The last tilting link of a couch robot's wrist sits between two cheeks, 190 mm apart, and carries the couch's turning reducer on top. You design that link; six a year.

Datum is the point where the pitch axis (left to right) and the couch's axis (up) cross. On the left, at 42 mm, a reducer's output drives it: a 130 mm pilot, twelve M8 screws on a 110 mm circle and an 8 mm dowel at radius 55. That reducer's case, 154 mm across, stands still and ends at 47 mm. On the right, at 80 mm, a bearing housing enters: a 94 mm spigot 18 mm long and six M6 screws on a 109 mm circle. On top, at 140 mm, sits a reducer with a 184 mm flange, a 150 mm spigot 10 mm deep and twelve M8 screws on a 168 mm circle.

A bevel pair runs at the datum and needs 60 mm of free width and grease. The link tilts 125° either way from forward; the wall behind is 186 mm away. A patient sitting far out gives 2.6 kNm.

It is a hollow tee with thick rims for threads, which is casting work. Ductile iron holds M8 threads well in a 13 mm wall, and sand moulds suit six a year.

A drum of 88 mm radius lies on the pitch axis, and a neck rises from it to a 184 mm head. That head has 3 mm to each cheek, and its upper corner swings at 168 mm radius, clear of the wall behind. The neck is the weakest section: about 106 mm outside and 65 inside, so 2.6 kNm gives 26 MPa. The low stress is intended, since give here moves the patient. Joined plainly, though, neck and drum would leave a sharp inner corner, only 34° wide on the right, where mould sand crumbles and the iron can tear as it cools. The pattern therefore has a 4 mm fillet all round that corner. To let it pass unbroken on the left, the drum's end there is cast with 4 mm more to machine off and a 22 mm round.

One core forms the whole inside, with room for the gears. The three joint faces are machined. The left pilot is recessed 4 mm, and its dowel enters a slot along the radius, so pilot and dowel cannot fight each other. Two M8 ports let grease in and out.

CAD program (CadQuery, mm):

```python
"""Swing body."""

import math
import cadquery as cq

STOCK = 4
LEAD_IN = 0.8
A5_THICK, A5_HUB, A5_FACE = 15, 130, 83  # on the left; its output drives the link
A5_HUB_BOLTS = (12, 110, 8)
A6_FLANGE, A6_BODY, A6_BACK = 184, 150, 10
A6_CASE_BOLTS = (12, 168, 8)
RECESS = 4  # depth of the pilot recess that takes a reducer's output
DOWEL_SLOT = (8.04, 10)  # width (8 E9) and length of the slot that takes the output's dowel, ISO 2338 8 m6
FORK_BOX = 80
FORK_CHEEK = 110
CARTRIDGE_D = 94
CARTRIDGE_PCD = 109
SWING_R, SWING_LEFT, SWING_WALL, SWING_TOP = 88, A5_FACE - A5_THICK - FORK_CHEEK, 13, 140
NECK_FILLET = 4  # all round the corner between neck and drum
RIDGE, END_DRAFT = STOCK + 1.5, 1.25
ALONG_X, ALONG_Z = (1, 0), (0, 1)


def outline(points):
    """A polygon. A third number on a point is that corner's radius."""
    corners = [p[:2] for p in points]
    sketch = cq.Sketch().polygon(corners + corners[:1])
    for p in points:
        if len(p) > 2:
            corner = cq.selectors.NearestToPointSelector((p[0], p[1], 0))
            sketch = sketch.reset().vertices(corner).fillet(p[2])
    return sketch.reset()


def turned(points, axis):
    """A body of revolution from (x, z) points."""
    return cq.Workplane("XZ").placeSketch(outline(points)).revolve(360, (0, 0), axis)


def swing_body_pattern():
    left, right = SWING_LEFT - 15, FORK_BOX + 10
    drum = turned([(left, 0), (left, -SWING_R, 22), (right, -SWING_R, 12), (right, 0)], ALONG_X)

    # drafted ends, with a ridge on the parting
    start = SWING_LEFT - RECESS - STOCK - RIDGE  # with double stock, so that the neck's fillet runs clear of this end
    end = FORK_BOX + RIDGE
    side = SWING_R + 12
    draft = side * math.tan(math.radians(END_DRAFT))
    ends = (
        cq.Workplane("XY")
        .polyline([(start, 0), (start + draft, -side), (end - draft, -side),
                   (end, 0), (end - draft, side), (start + draft, side)])
        .close()
        .extrude(side, both=True)
    )
    drum = drum.intersect(ends)

    top = SWING_TOP + STOCK
    neck = turned([(0, 50), (50, 50), (53, 82, 10), (A6_FLANGE / 2, 108, 10), (A6_FLANGE / 2, top), (0, top)], ALONG_Z)
    return (
        neck.union(drum)
        .edges()
        .filter(lambda e: e.geomType() not in ("LINE", "CIRCLE") and e.Center().z > 65)
        .fillet(NECK_FILLET)
    )


def swing_body_core():
    wall = SWING_LEFT + SWING_WALL
    drum = turned([(wall, 0), (wall, -72, 8), (60, -72, 8), (60, -43), (125, -43), (128, 0)], ALONG_X)
    neck = turned([(0, 40), (30, 40), (33, 90, 10), (70, 118, 10), (70, SWING_TOP + 45), (0, SWING_TOP + 50)], ALONG_Z)
    return drum.union(neck)


body = swing_body_pattern().cut(swing_body_core())

# left end: facing and pilot recess
r, face = A5_HUB / 2, SWING_LEFT - RECESS
body = body.cut(turned([
    (SWING_LEFT, 0), (SWING_LEFT, -r), (face + LEAD_IN, -r), (face, -r - LEAD_IN),
    (face, -158 / 2), (face - 11, -158 / 2), (face - 11, 0),
], ALONG_X))

# right end: facing and cartridge bore
r, face = CARTRIDGE_D / 2, FORK_BOX
body = body.cut(turned([
    (face - 22, 0), (face - 22, -r), (face - LEAD_IN, -r), (face, -r - LEAD_IN),
    (face, -160 / 2), (face + STOCK + 2.5, -160 / 2), (face + STOCK + 2.5, 0),
], ALONG_X))

# top: facing and bore for the reducer's body
r, face = A6_BODY / 2, SWING_TOP
floor = face - A6_BACK - 1
body = body.cut(turned([
    (0, floor), (r, floor), (r, face - LEAD_IN), (r + LEAD_IN, face),
    (A6_FLANGE / 2 + 5, face), (A6_FLANGE / 2 + 5, face + STOCK + 2.5), (0, face + STOCK + 2.5),
], ALONG_Z))

# bolts of the left reducer's output
count, pcd, d = A5_HUB_BOLTS
body = body.cut(
    cq.Workplane("YZ", origin=(SWING_LEFT, 0, 0))
    .polarArray(pcd / 2, 0, 360, count)
    .circle(d / 2)
    .extrude(SWING_WALL + 1)
)

# The pilot centres the link and the slot's flanks clock it; along the radius the dowel is free.
turn = math.radians(15)  # between two bolts
mouth = cq.Workplane(cq.Plane((SWING_LEFT, 0, 0), (0, math.cos(turn), math.sin(turn)), (-1, 0, 0)))
width, length = DOWEL_SLOT
slot = mouth.center(pcd / 2, 0).slot2D(length, width).extrude(-(SWING_WALL + 1))
lead_in = mouth.workplane(offset=-LEAD_IN).center(pcd / 2, 0).slot2D(length, width).extrude(LEAD_IN, taper=-45)
body = body.cut(slot).cut(lead_in)

# cartridge bolts
body = body.cut(
    cq.Workplane("YZ", origin=(FORK_BOX, 0, 0))
    .polarArray(CARTRIDGE_PCD / 2, 30, 360, 6)
    .circle(6 / 2)
    .extrude(-21)
)

# case bolts of the top reducer: the thread, and the tapping drill that goes deeper
count, pcd, d = A6_CASE_BOLTS
for diameter, depth in [(d, 18), (6.8, 18 + 3 * 1.25)]:
    body = body.cut(
        cq.Workplane("XY", origin=(0, 0, SWING_TOP))
        .polarArray(pcd / 2, 0, 360, count)
        .circle(diameter / 2)
        .extrude(-depth)
    )

# ports
body = body.cut(cq.Workplane("XZ", origin=(0, SWING_R, 0)).circle(8 / 2).extrude(17))
body = body.cut(cq.Workplane("XY", origin=(0, 0, -SWING_R)).circle(8 / 2).extrude(17))

result = body
```
